Top plate of a folding quadcopter: it carries the battery, closes the electronics bay and takes the lift of both rear arms. Datum: craft centreline, x aft, in mm.

Requirements
- Pivot posts below at (-61, ±41) and (74, ±40), M5.
- Nose posts at (-94, ±26) and tail posts at (132, ±22), M3.
- Arm stop spacers below at (56.8, ±20.8), M3, heads flush. Their tops stand 0.4 mm above the plate's underside.
- Rear arms lie under it, 57° off the tail, 32 mm wide at the root. At full thrust each pushes up with 171 N, 41.5 mm out from its pivot.
- A 5 mm lock pin comes down through it on a 42 mm arc, at (88.3, ±51.0) with the arm open and (57.9, ±48.1) folded. Between these it slides on the top face.
- Catch plates on top, M3 from below at (83.5, ±60.1) and (90.3, ±68.8).
- Springs push up on it with 700 N round each of the four pivots.
- Battery of 25 N under two 16 mm straps at x -52 and 34.
- The satellite module's lead, 2.2 mm thick, comes up through the nose edge at (-101, 0).
- 1,000 a year, outdoors.

The arms' lift settles the thickness. At the pivot, the notch for the folded arm's pin leaves 29.5 mm of width. There 171 N x 41.5 mm = 7.1 N m acts on (29.5 - 5.2) x 3² / 6 = 36 mm³, which is about 195 MPa from thrust alone. Aluminium 7075-T6 yields near 500 MPa, so 3 mm leaves a margin for the springs; 2 mm would reach about 440 MPa without them.

Away from the ears the load is light. Pockets are milled from the underside and leave a 1 mm skin, so the top stays closed over the electronics. The plate is then turned over on two pins in the pivot holes and cut out.

The ears swell to 20 mm on the folding side, so that the lock pin has metal under it through its whole swing. The pin's slot is 8.5 mm long, because the pin arrives on an arc. For the folded arm a notch is enough. Four slots of 18 x 5 mm pass the battery straps.

The part in CadQuery (millimetres):

```python
"""Deck."""

import math
import cadquery as cq

M3_CLEAR = 3.2
M5_CLEAR = 5.2
M3_SINK = 6.8
PLATE_T = 3
PLATE_NOSE_X = -105
DECK_TAIL_X = 138
NOSE_HALF = 33
DECK_HALF = 31
NOSE_POST, TAIL_POST = (-94, 26), (132, 22)
SPACER_D = 8
DECK_RECESS, DECK_RECESS_DEPTH = (108, 12, 27, 16), 0.6
DECK_NOTCH, TIE_SLOT = (12, 9), (-100, 18, 8, 3)
WINDOW_R = 3
DECK_POCKETS = ((-77, 14, 24, 26), (-52, 0, 22, 27), (-24, 13.5, 30, 25), (8, 13.5, 30, 25), (39, 0, 28, 27), (129.5, 0, 11, 32))
DECK_SKIN, UNDER_RECESSES = 1, ((108, 12, 27, 22),)
FRONT_PIVOT = (-61, 41)
REAR_PIVOT, REAR_SWEEP, REAR_L, REAR_EAR = (74, 40), 57, 208, 42
ROOT_HALF = 16
NECK_HALF = 10
TAPER_FROM = 50
NECK_BACK = 48
STOP_S = -25.5
STOP = (STOP_S, -SPACER_D / 2)
TAIL_RELIEF, TAIL_PLAY = (-20, 1, 21, 30), 0.4  # s, t, length and width, and depth of the recess that keeps the stop's screw from clamping an arm's tail
PIVOT_LUG_R = 11
PIVOT_SLEEVE_D = 10
LOCK_PIN_D = 5
FULCRUM_S, LEVER_T = 59, 6
LEVER_PIN_X = -42
CATCH_SCREWS = ((22, -3), (33, -2))
PIN_TRACK = ((-9, -20, 8), (6, -20, 10), (20, -ROOT_HALF, 20))  # the deck's ear swells to lie under the pin's whole swing
LOCK_SLOT_S, LOCK_SLOT_L = FULCRUM_S + LEVER_PIN_X - 0.7, 8.5  # long, since the pin comes in on an arc
TAIL_TOP_HALF = 29
STRAP_SLOT = (19, 18, 5)
FRONT_STRAP = dict(slot=-52)
REAR_STRAP = dict(slot=34)
SIDES = (-1, 1)


def sin(degrees):
    return math.sin(math.radians(degrees))


def cos(degrees):
    return math.cos(math.radians(degrees))


class Corner:
    """One rear arm. side: -1 left, 1 right."""

    def __init__(self, side):
        self.side = side

    @property
    def heading(self):
        return self.side * REAR_SWEEP

    @property
    def hand(self):
        return -self.side

    @property
    def fold(self):
        """The angle at which the arm's flank meets the other pivot sleeve of its side."""
        dx, dy = REAR_PIVOT[0] - FRONT_PIVOT[0], REAR_PIVOT[1] - FRONT_PIVOT[1]
        taper = math.degrees(math.atan((ROOT_HALF - NECK_HALF) / (REAR_L - NECK_BACK - TAPER_FROM)))
        flank = ROOT_HALF * cos(taper) + TAPER_FROM * sin(taper) + PIVOT_SLEEVE_D / 2
        short = math.degrees(math.asin(flank / math.hypot(dx, dy)) - math.atan(dy / dx)) - taper
        return round(180 - REAR_SWEEP - short, 2)

    def xy(self, s, t=0):
        x, y = REAR_PIVOT
        t *= self.hand
        return x + s * cos(self.heading) - t * sin(self.heading), self.side * y + s * sin(self.heading) + t * cos(self.heading)

    def at(self, s, t):
        return cq.Location((*self.xy(s, t), 0), (0, 0, self.heading))

    def folded(self, s, t):
        return self.at(0, 0) * cq.Location((0, 0, 0), (0, 0, -self.hand * self.fold)) * cq.Location((s, self.hand * t, 0))


REARS = (Corner(1), Corner(-1))
REAR = REARS[0]


def both(*points):
    """Each point on the left and on the right."""
    return [(x, side * y) for x, y in points for side in SIDES]


def on_top(points, z):
    return [cq.Location((x, y, z)) for x, y in points]


def below(points, z):
    return [cq.Location((x, y, z), (180, 0, 0)) for x, y in points]


REAR_STOPS = both(REAR.xy(*STOP))
CATCH_HOLES = [c.xy(*hole) for c in REARS for hole in CATCH_SCREWS]


def outline(corners):
    """A polygon through (x, y) or (x, y, corner radius)."""
    sketch = cq.Sketch().polygon([c[:2] for c in [*corners, corners[0]]])
    for x, y, *radius in corners:
        if radius:
            sketch = sketch.reset().vertices(cq.selectors.NearestToPointSelector((x, y, 0))).fillet(radius[0])
    return sketch.reset()


def mirrored(half):
    """The corners of an outline that is symmetric about y = 0."""
    return [*half, *[(x, -y, *r) for x, y, *r in reversed(half) if y]]


def ear(corner, reach, half_a, half_b):
    """The corners of a plate's ear over an arm, from its +t root at y = half_a to its -t root at y = half_b."""
    def root(t, y):
        return corner.xy((y - corner.xy(0, t)[1]) / sin(corner.heading), t)
    return [(*root(ROOT_HALF, half_a), 5), (*corner.xy(reach, ROOT_HALF), 3), (*corner.xy(reach, -ROOT_HALF), 3), (*root(-ROOT_HALF, half_b), 5)]


def lug(pivot, half_a, half_b):
    """The corners of a plate's lug round the far end of a pivot post, with flanks at 45 degrees."""
    x, peak = pivot[0], pivot[1] + PIVOT_LUG_R / cos(45)
    return [(x - (peak - half_a), half_a, 5), (x, peak, PIVOT_LUG_R), (x + (peak - half_b), half_b, 5)]


def pocket(places, length, width, depth):
    """Round-cornered blocks standing on z = 0."""
    return (
        cq.Workplane()
        .pushPoints(places)
        .box(length, width, depth, centered=(True, True, False))
        .edges("|Z")
        .fillet(WINDOW_R)
    )


notch_l, notch_w = DECK_NOTCH
root, *rest = ear(REAR, REAR_EAR, DECK_HALF + 1, DECK_HALF)[::-1]
half = [(PLATE_NOSE_X + notch_l, notch_w / 2, 3), (PLATE_NOSE_X, notch_w / 2, 1), (PLATE_NOSE_X, NOSE_HALF, 3), *lug(FRONT_PIVOT, NOSE_HALF, DECK_HALF),
        root, *[(*REAR.xy(s, t), r) for s, t, r in PIN_TRACK], *rest, (DECK_TAIL_X, TAIL_TOP_HALF, 1)]

deck = (
    cq.Workplane()
    .placeSketch(outline(mirrored(half)))
    .extrude(PLATE_T)
    .pushPoints(both(*[(strap["slot"], STRAP_SLOT[0]) for strap in (FRONT_STRAP, REAR_STRAP)]))
    .slot2D(*STRAP_SLOT[1:])
    .cutBlind(PLATE_T)
    .pushPoints(both(TIE_SLOT[:2]))
    .slot2D(*TIE_SLOT[2:], 90)
    .cutBlind(PLATE_T)
    .pushPoints([c.at(LOCK_SLOT_S, LEVER_T) for c in REARS])
    .slot2D(LOCK_SLOT_L, LOCK_PIN_D + 0.1)
    .cutBlind(PLATE_T)
    # notches for the folded arms' pins
    .pushPoints([c.folded(LOCK_SLOT_S + LOCK_SLOT_L / 2, LEVER_T) for c in REARS])
    .slot2D(2 * LOCK_SLOT_L, LOCK_PIN_D + 0.1)
    .cutBlind(PLATE_T)
)

deck = deck.cut(pocket(both(DECK_RECESS[:2]), *DECK_RECESS[2:], DECK_RECESS_DEPTH).translate((0, 0, PLATE_T - DECK_RECESS_DEPTH)))
for x, y, length, width in DECK_POCKETS:
    deck = deck.cut(pocket(both((x, y)) if y else [(x, 0)], length, width, PLATE_T - DECK_SKIN))
for x, y, length, width in UNDER_RECESSES:
    deck = deck.cut(pocket(both((x, y)), length, width, PLATE_T - DECK_RECESS_DEPTH - DECK_SKIN))
deck = deck.cut(pocket([c.at(*TAIL_RELIEF[:2]) for c in REARS], *TAIL_RELIEF[2:], TAIL_PLAY))

deck = (
    deck
    .pushPoints(both(NOSE_POST, TAIL_POST))
    .circle(M3_CLEAR / 2)
    .cutBlind(PLATE_T)
    .pushPoints(both(FRONT_PIVOT, REAR_PIVOT))
    .circle(M5_CLEAR / 2)
    .cutBlind(PLATE_T)
    .pushPoints([*on_top(REAR_STOPS, PLATE_T), *below(CATCH_HOLES, 0)])
    .cskHole(M3_CLEAR, M3_SINK, 90)
)

result = deck
```
